At the end of each stabilising leg a screw jack stands on the floor and lifts the machine. This piece connects the screw to the leg. Heights are from the top face of the leg's tube.

- Tube: 120 mm high, 60 mm wide, 4 mm walls, 8 mm outside corner radius, with a 40 mm hole through top and bottom walls.
- Screw: M24, 3 mm pitch, vertical, turned by a handwheel above.
- With the pad on a level floor, the wheel's hub is 70 mm up. At least 60 mm of that must remain for levelling.
- A 100 mm swivel pad hangs below. Wound fully up, it must meet this piece and not the thin tube.
- Load: up to 6.5 kN upward from the screw.
- Hire use: dirt, rough handling, and frequent winding under load.

We need 600 a year.

The screw pushes this piece up out of the tube, so the joint has to be welded. A 52 mm collar on the tube's top wall sets the depth during welding and is welded all round, over 163 mm. That wall is flat over only 44 mm, so on both sides the collar overhangs the tube's rounded corners, and the weld must fill a gap of up to 1.1 mm there. A 4 mm fillet lies fully on the flat for about 86 mm. That length alone would see about 27 MPa at 6.5 kN, which is still low. The collar is 8 mm high, which leaves 62 mm below the wheel.

The 39.8 mm body runs through both walls, so side loads on the screw are shared between them. It ends 125 mm down, 5 mm below the tube, and the pad stops against it.

Only the top 45 mm is threaded. That is nearly two diameters, which spreads the wear of repeated winding. Below it a 25 mm bore clears the screw by 0.5 mm all round and spares tapping the other 88 mm.

S355 bar is turned, drilled and tapped. It welds to the tube and is stronger than plain mild steel in the thread.

CAD program (FreeCAD, mm):

```python
"""Jack nut."""

import FreeCAD as App
import Part
from FreeCAD import Vector

BASE_Z = 150
BASE_H = 130
FOOT_THREAD = 24
LEG_H = 120
LEG_Z = BASE_Z + BASE_H / 2
BOSS_D = 40
JACK_NUT_Z, JACK_COLLAR_T, JACK_THREAD_L = 150, 8, 45
CHAMFER = 1


def half_section(*points):
    """The (radius, z) outline of a turned piece."""
    corners = [Vector(x, 0, z) for x, z in points]
    return Part.Face(Part.makePolygon(corners + corners[:1]))


r, below = BOSS_D / 2 - 0.1, JACK_NUT_Z - LEG_Z - LEG_H / 2
profile = half_section(
    (12.5, below),
    (r - CHAMFER, below),
    (r, below + CHAMFER),
    (r, 0),
    (26, 0),
    (26, JACK_COLLAR_T - CHAMFER),
    (26 - CHAMFER, JACK_COLLAR_T),
    (FOOT_THREAD / 2, JACK_COLLAR_T),
    (FOOT_THREAD / 2, JACK_COLLAR_T - JACK_THREAD_L),
    (12.5, JACK_COLLAR_T - JACK_THREAD_L),
)

result = profile.revolve(Vector(0, 0, 0), Vector(0, 0, 1), 360)
Part.show(result)
```
